At the shoulder of a welding robot, the aluminium arm has a round opening through which its reducer is bolted and vented. We need a lid for it, 300 a year.

All sizes are from the opening's centre. The opening is 144 mm across, in a milled face that is flat out to about 179 mm. Four M5 threads, 9 mm deep, lie on a 158 mm circle, at 45 degrees to the arm's length.

The lid keeps off spatter, dust and knocks. The reducer behind it has its own seals, so the lid needn't be tight. A fitter takes it off at every grease change.

A cable conduit passes in front: lid and screw heads together must stay within 8 mm of the face.

A flat disc does this job: it carries no load and needs no seal. It is laser-cut from 4 mm aluminium 6061-T6, deburred and painted. It weighs about 0.25 kg, which matters little on a moving arm, and it stays flat between screws that stand 112 mm apart.

The disc is 172 mm across. It overlaps the 144 mm opening by 14 mm all round and stops short of the edge of the milled face. The 158 mm screw circle then runs along the middle of that overlap, with 4.25 mm of metal outside each 5.5 mm hole and as much land inside it.

With low round-headed M5 screws, 2.75 mm high, the whole stands 6.75 mm off the face, inside the 8 mm allowed. Four screws and no gasket make it quick to take off for greasing.

The model, in build123d:

```python
"""Shoulder cap."""

import math
from collections import namedtuple
from build123d import *

CLEAR = {2.5: 2.9, 3: 3.4, 4: 4.5, 5: 5.5, 6: 6.6, 8: 9, 10: 11, 12: 14}  # clearance holes


class Side(namedtuple("Side", "way at")):
    """A face that looks along "+X" ... "-Z". Places on it are the piece's other two coordinates, in order."""

    @property
    def normal(self):
        return Vector(*((k == self.way[1]) * int(self.way[0] + "1") for k in "XYZ"))

    def point(self, a=0, b=0):
        return Vector(*{"X": (self.at, a, b), "Y": (a, self.at, b), "Z": (a, b, self.at)}[self.way[1]])

    def place(self, a=0, b=0):
        return Location(Plane(self.point(a, b), (0, 1, 0) if self.way[1] == "X" else (1, 0, 0), self.normal))

    def below(self, depth):
        return Side(self.way, self.at - depth * int(self.way[0] + "1"))


def polar(r, angles, centre=(0, 0)):
    return [(centre[0] + r * math.cos(math.radians(a)), centre[1] + r * math.sin(math.radians(a))) for a in angles]


def ring(pcd, count, start=0, centre=(0, 0)):
    return polar(pcd / 2, [start + 360 * k / count for k in range(count)], centre)


def outline(circles, axis="Z", at=0, inset=0):
    """The wire of an outline, square to an axis."""
    spot = Side("+" + axis, at).point
    circles = [(a, b, r - inset) for a, b, r in circles]
    if len(circles) == 1:
        return Wire([Edge.make_circle(circles[0][2], Plane(Side("+" + axis, at).place(*circles[0][:2])))])
    runs = [math.atan2(q[1] - p[1], q[0] - p[0]) - math.acos((p[2] - q[2]) / math.dist(p[:2], q[:2])) for p, q in zip(circles, circles[1:] + circles[:1])]
    on = lambda c, t: spot(c[0] + c[2] * math.cos(t), c[1] + c[2] * math.sin(t))
    edges = []
    for k, c in enumerate(circles):
        come, go = runs[k - 1], runs[k]
        turn = (go - come) % math.tau if c[2] > 0 else -((come - go) % math.tau)
        if c[2]:
            edges.append(Edge.make_three_point_arc(on(c, come), on(c, come + turn / 2), on(c, go)))
        edges.append(Edge.make_line(on(c, go), on(circles[(k + 1) % len(circles)], go)))
    return Wire(edges)


CAP_D, CAP_T = (172, 130), 4
CAP_SCREWS = (ring(158, 4, 45), ring(117, 4, 45))


def plate(circles, t, *openings):
    """A laser-cut blank; openings are outlines."""
    with BuildPart() as blank:
        extrude(Face(outline(circles), [outline(o) for o in openings]), t, dir=(0, 0, 1))
    return blank.part


def holes(points, d):
    return [[(a, b, d / 2)] for a, b in points]


result = plate([(0, 0, CAP_D[0] / 2)], CAP_T, *holes(CAP_SCREWS[0], CLEAR[5]))
```
